A soft gripper curls round a bottle when it is pumped up. It has three inflated links; this part is the outer wall of the knuckle between two of them. Heights are from the back of the flat inner wall, which doesn't stretch.

- Inner wall: 31.4 mm long in the knuckle, curving on a 20 mm radius at a right angle, the position as built.
- Links: each mouth is 44 mm high inside and 32 mm deep, and laps over this part's end.
- Travel: from 10 to 105 degrees of curl, without stretching the cloth.
- Torque: at least 0.9 N m at 90 kPa, for the bottle and a return spring.
- Proof: 150 kPa.
- Two knuckles per gripper, 20 a year.

First the torque. The mouth's air section is 1,047 mm², centred 13.7 mm from the hinge, so 90 kPa gives 0.09 × 1,047 × 13.7 = 1.29 N m. That is enough without a larger mouth.

Then the length. At 105 degrees the crown needs 31.4 + 1.83 × 31 = 88 mm of cloth. At the right angle the spare makes two bellies, 40 mm deep, with a shallower waist between them.

One flat piece can't follow that shape. So four gores of 0.5 mm coated nylon are laser-cut, lapped on a pad and trimmed.

In the bellies the air room widens to 37 mm each side of the middle. With the cloth and a 5 mm seam that makes the part 85 mm wide. Peel in proof is 0.15 × 37 = 5.6 N/mm, and a heat-sealed seam bears about 6: this is the tightest seam to make. The cuffs that run into the links are 6 mm long at the seam and at the crown, and longer between.

The part in CadQuery (millimetres):

```python
"""Grip fold. The held wall is the brief's inner wall, and the free wall is this part."""

import math
import cadquery as cq

CLOTH = 0.5  # nylon with a TPU coat on both faces; it bears 20 N/mm, and a seam 6 N/mm in peel
GRIP_RADIUS = 20
LENGTH, TURN = GRIP_RADIUS * math.pi / 2, -90
HALF, BULGE, EDGE, CUFF = 22, 31, 43, 6
# share of the length, half height, bulge and point
PLEATS = [(0.06, 22, 30, 1), (0.3, 37, 40, 0.6), (0.5, 32, 37, 0.8), (0.7, 37, 40, 0.6), (0.94, 22, 30, 1)]


def arc_end(length, turn):
    """The frame at the end of a held wall that turns by so many degrees toward z."""
    if not turn:
        return cq.Location((length, 0, 0))
    radius = length / math.radians(turn)
    return cq.Location((0, 0, radius)) * cq.Location((0, 0, 0), (0, 1, 0), -turn) * cq.Location((0, 0, -radius))


def eased(rows, count):
    """Rows at even steps, on curves through the given ones that never overshoot them."""
    steps = [math.hypot(b[0] - a[0], max(abs(v - u) for u, v in zip(a[1:], b[1:]))) for a, b in zip(rows, rows[1:])]
    rates = [[(v - u) / h for u, v in zip(a, b)] for a, b, h in zip(rows, rows[1:], steps)]
    slopes = [rates[0], *([2 * p * q / (p + q) if p * q > 0 else 0 for p, q in zip(a, b)] for a, b in zip(rates, rates[1:])), rates[-1]]
    out = []
    for i in range(count):
        s, k = i * sum(steps) / (count - 1), 0
        while k < len(steps) - 1 and s > steps[k]:
            s, k = s - steps[k], k + 1
        t, h = s / steps[k], steps[k]
        out.append([
            (1 + 2 * t) * (1 - t) ** 2 * a + t * (1 - t) ** 2 * h * p + t * t * (3 - 2 * t) * b + t * t * (t - 1) * h * q
            for a, b, p, q in zip(rows[k], rows[k + 1], slopes[k], slopes[k + 1])
        ])
    return out


def arch(half, bulge, point, base, feet, skin=0.0):
    """The free wall's curve across the bladder, skin further out. feet: the height of its two ends."""
    def on(t):
        return cq.Vector(0, half * math.cos(t), base + bulge * round(math.sin(t), 9) ** point)

    spots = []
    for k in range(13):
        t = k * math.pi / 12
        heading = (on(min(t + 0.02, math.pi)) - on(max(t - 0.02, 0))).normalized()
        spots.append(on(t) + cq.Vector(0, heading.z, -heading.y) * skin)
    for end in (0, -1):
        spots[end] = cq.Vector(0, spots[end].y, feet)
    return cq.Edge.makeSpline(spots, parameters=list(range(13)))


def joined(*corners):
    """Straight edges through the corners."""
    spots = [cq.Vector(corner) for corner in corners]
    return [cq.Edge.makeLine(a, b) for a, b in zip(spots, spots[1:])]


def section(half, bulge, point):
    inner = arch(half, bulge, point, CLOTH, CLOTH)
    outer = arch(half, bulge, point, CLOTH, 2 * CLOTH, CLOTH)
    low, high = [[(0, way * (EDGE + 1), z) for z in (CLOTH, 2 * CLOTH)] for way in (-1, 1)]
    return cq.Wire.assembleEdges([
        inner,
        *joined(inner.endPoint(), *low, outer.endPoint()),
        outer,
        *joined(outer.startPoint(), *high[::-1], inner.startPoint()),
    ])


def fold_stations():
    """Frame, half height, bulge and point of a fold's sections."""
    mouth, run = (HALF - CLOTH, BULGE, 1), LENGTH + 20 * abs(math.radians(TURN))
    rows = eased([(0, *mouth), *((share * run, *rest) for share, *rest in PLEATS), (run, *mouth)], 35)
    return [(arc_end(LENGTH * (s / run - 0.5), TURN * (s / run - 0.5)), *rest) for s, *rest in rows]


def fold_body(stations, cuff):
    """A loft through a fold's sections, and a straight cuff at each end."""
    loft = cq.Solid.makeLoft([section(*sizes).moved(place) for place, *sizes in stations])
    faces = [face for face in loft.Faces() if face.geomType() != "PLANE"]
    for (place, *sizes), way in ((stations[0], -1), (stations[-1], 1)):
        end = cq.Solid.extrudeLinear(section(*sizes), [], cq.Vector(way * cuff, 0, 0))
        # the cuff is open toward the loft
        faces += [face.moved(place) for face in end.Faces() if abs(face.Center().x) > 0.01]
    return cq.Solid.makeSolid(cq.Shell.makeShell(faces)).fix()


stations = fold_stations()
body, mouth = fold_body(stations, CUFF + BULGE * 0.6), stations[-1][0]
seam, top = [(mouth * cq.Location((CUFF, 0, z))).toTuple()[0] for z in (2 * CLOTH, BULGE + 2 * CLOTH)]
reach = top[0]

room = cq.Workplane("XY", origin=(0, 0, seam[2])).box(
    2 * reach, 2 * (EDGE - CLOTH), 3 * EDGE, centered=(True, True, False)
)
result = cq.Workplane(obj=body).intersect(room)
```
